This is the turning part of the roller that holds up a crawler chain's returning run, 600 a year. It runs on a fixed shaft that enters from the outboard end only. Measured from the middle, positive outboard, two 6005 bearings of 47 mm outside diameter sit at −44 to −32 and 44 to 56 mm, and a 47 mm cassette seal at 58 to 68. A pressed cap with a 66 mm rim closes the inboard end, and the shaft's bracket begins at 71. The chain's rails lie 18 to 56 mm to each side, and its pin bosses, 18 mm in radius, pass with their centres 77 mm from the axis. The load is up to 2 kN. The shell must guide the chain and keep oil in and mud out.

With 600 a year and a largest diameter of 96 mm, turning from C45 bar is simpler than buying forging dies. The treads are induction-hardened.

They have a 40 mm radius and span 17 to 57.5 mm, a little more than the rails. Flanges of 48 mm radius keep the chain on, and clear its pin bosses by 11 mm.

Both bearing seats are ground in one holding, so they share an axis. They measure 46.98 mm, which grips the outer rings as the shell turns under a load of fixed direction. A 42 mm land between them gives each ring a shoulder. The outboard seat runs on to the end, so the seal needs no bore of its own.

A 72 mm ring carries that end to 70 mm, 1 mm from the bracket, which leaves mud a narrow way in. At the other end a recess, 4 mm deep, sinks the cap's rim out of harm.

CAD program (FreeCAD, mm):

```python
"""Carrier shell."""

import FreeCAD as App
import Part
from FreeCAD import Vector

TREAD_FROM, TREAD_TO = 17, 57.5
CARRIER_R, CARRIER_FLANGE_R, CARRIER_WAIST_R, CARRIER_HALF = 40, 48, 34, 68
CARRIER_RECESS_D = 68
CARRIER_RECESS = 4
CARRIER_RING_D, CARRIER_END = 72, CARRIER_HALF + 2
BEARING_D = 47
BEARING_W = 12
CARRIER_BEARINGS = (-44, 44)
CARRIER_SEAT_D = BEARING_D - 0.02
CARRIER_LAND_D = 42


def section(points):
    """The half section (radius, z) of a round piece."""
    corners = [Vector(r, 0, z) for r, z in points]
    return Part.Face(Part.makePolygon(corners + corners[:1]))


def flanged_tread(waist, tread, flange, half):
    """The outside of a roller from its waist to its end face."""
    return [(waist, TREAD_FROM - 7), (tread, TREAD_FROM), (tread, TREAD_TO), (flange - 1, TREAD_TO + 2), (flange, TREAD_TO + 3), (flange, half - 1.5), (flange - 1.5, half)]


CARRIER_OUTSIDE = flanged_tread(CARRIER_WAIST_R, CARRIER_R, CARRIER_FLANGE_R, CARRIER_HALF)
CAP_Z = CARRIER_RECESS - CARRIER_HALF
CARRIER_LAND = CARRIER_BEARINGS[0] + BEARING_W, CARRIER_BEARINGS[1]
CARRIER_INSIDE = [(CARRIER_RECESS_D / 2, -CARRIER_HALF), (CARRIER_RECESS_D / 2, CAP_Z), (CARRIER_SEAT_D / 2 + 0.8, CAP_Z), (CARRIER_SEAT_D / 2, CAP_Z + 0.8),
                  (CARRIER_SEAT_D / 2, CARRIER_LAND[0]), (CARRIER_LAND_D / 2, CARRIER_LAND[0]), (CARRIER_LAND_D / 2, CARRIER_LAND[1]), (CARRIER_SEAT_D / 2, CARRIER_LAND[1]),
                  (CARRIER_SEAT_D / 2, CARRIER_END - 0.8), (CARRIER_SEAT_D / 2 + 0.8, CARRIER_END)]
CARRIER_RING = [(CARRIER_RING_D / 2, CARRIER_HALF), (CARRIER_RING_D / 2, CARRIER_END - 0.5), (CARRIER_RING_D / 2 - 0.5, CARRIER_END)]

profile = section([(r, -z) for r, z in reversed(CARRIER_OUTSIDE)] + CARRIER_OUTSIDE + CARRIER_RING + CARRIER_INSIDE[::-1])
shell = profile.revolve(Vector(0, 0, 0), Vector(0, 0, 1), 360)

result = shell
Part.show(result)
```
